Give an epoxy current transformer its weatherproof outside, with creepage for polluted air at 24 kV. It hangs outdoors from -40 to +40 °C.

Measure from its rear face, along the level conductor. The casting has 79 mm radius from 3 to 113 mm, then steps in to 69 mm and tapers to 49 mm radius at 131 mm. Two bearing faces stay bare: 32 mm radius at 0 and 16 mm radius at 134 mm. At 58 mm a tail hangs straight down, 16 mm in radius at the top and 14 mm at its end, which lies 289 mm below the axis. An earthed 10 mm tube leaves there.

The conductor is live. I want 744 mm of creepage from it to the tube, and can't accept less than 600. The neighbouring pole's sheds come within 105 mm of the tail's axis. Yearly need: 1,800.

Silicone sheds water and stays flexible in the cold, so it is injected straight round the primed casting, mostly 3 mm thick. Both bearing faces are left free, because a joint clamped on rubber would go slack.

Nearly all the creepage has to come from the tail. It carries 14 sheds at 13.5 mm pitch. The lower ones alternate between small and large, mostly 27 and 33 mm radius, so that water dripping from a large one clears the next. The top three grow to 39, 45 and 51 mm. Their upper faces fall by 8 degrees to drain.

The front of the body steps down through 72, 64 and 55 mm radius, and the tube leaves through a 10 mm hole.

In all this gives about 665 mm: above the 600 minimum, but short of the 744 wanted. Deeper sheds would be the next step, and the pole leaves room for them.

CAD program (CadQuery, mm):

```python
"""CT skin. z runs along the conductor from the rear face, and y points up."""

from math import radians, sin, tan
import cadquery as cq

SKIN = 3
POLE_BOSS_R = 35
CONDUCTOR_Z = 620
CT_R = 82
CT_L = 116
CT_STEPS, CT_STEP_L = (72, 64, 55), 6
CT_ALL = CT_L + len(CT_STEPS) * CT_STEP_L
CT_CORE_R = 42
CT_CORE_BUILD = 18
CT_WINDING = 4
TAIL_Z = 328
TAIL_R = 19
TAIL_SHEDS = [(20 + 13.5 * k, r) for k, r in enumerate((25, 33, 27, 33, 27, 33, 27, 33, 27, 33, 33, 39, 45, 51))]
LEAD_D = 10


def turn(corners, plane="XZ", origin=(0, 0, 0)):
    """Revolves corners (r, z) or (r, z, radius) about the plane's y axis. The first corner is sharp."""
    profile = cq.Workplane(plane, origin=origin).moveTo(*corners[0])
    for before, here, after in zip(corners, corners[1:], [*corners[2:], corners[0]]):
        if len(here) < 3:
            profile = profile.lineTo(*here)
            continue
        p, r = cq.Vector(*here[:2]), here[2]
        a = (cq.Vector(*before[:2]) - p).normalized()
        b = (cq.Vector(*after[:2]) - p).normalized()
        half = a.getAngle(b) / 2
        start, end = p + a * (r / tan(half)), p + b * (r / tan(half))
        middle = p + (a + b).normalized() * (r / sin(half) - r)
        profile = profile.lineTo(start.x, start.y).threePointArc((middle.x, middle.y), (end.x, end.y))
    return profile.close().revolve(360, (0, 0), (0, 1))


def sheds(rows, core, pitch=12, tip=1.2, root=2):
    """Corners of sheds (height, radius), upwards. core gives the trunk's radius at a height; pitch is the fall of the top face."""
    corners = []
    for z, r in rows:
        top = z + tip + (r - core(z)) * tan(radians(pitch))
        corners += [(core(z), z - tip, root), (r, z - tip, 0.9 * tip), (r, z + tip, 0.9 * tip), (core(top), top, root)]
    return corners


TAIL = (0, TAIL_Z - CONDUCTOR_Z, CT_L / 2)
TAIL_L = CONDUCTOR_Z - TAIL_Z - CT_CORE_R - CT_CORE_BUILD - CT_WINDING  # up to the winding

casting = turn([(0, 0), (POLE_BOSS_R - SKIN, 0), (POLE_BOSS_R - SKIN, SKIN), (CT_R - SKIN, SKIN, 6), (CT_R - SKIN, CT_L - SKIN, 4), (CT_STEPS[0] - SKIN, CT_L - SKIN),
                (CT_STEPS[-1] - 2 * SKIN, CT_ALL - SKIN), (16, CT_ALL - SKIN), (16, CT_ALL), (0, CT_ALL)])
casting = casting.union(turn([(0, SKIN), (TAIL_R - 5, SKIN, 2), (TAIL_R - SKIN, TAIL_L), (0, TAIL_L)], "XY", TAIL))

steps = [corner for k, r in enumerate(CT_STEPS) for corner in ((r, CT_L + k * CT_STEP_L), (r, CT_L + (k + 1) * CT_STEP_L, 3))]
neck = TAIL_SHEDS[-1][0]
skin = turn([(0, 0), (CT_R, 0, 9), (CT_R, CT_L, 6), *steps, (0, CT_ALL)])
skin = skin.union(turn([(0, 0), (TAIL_R - 2, 0, 4), *sheds(TAIL_SHEDS, lambda z: TAIL_R + 5 * (z > neck), 8, root=1.5), (TAIL_R + 5, TAIL_L), (0, TAIL_L)], "XY", TAIL))
skin = skin.cut(casting)
skin = skin.cut(cq.Workplane("XZ", origin=TAIL).circle(LEAD_D / 2).extrude(-2 * SKIN))

result = skin
```
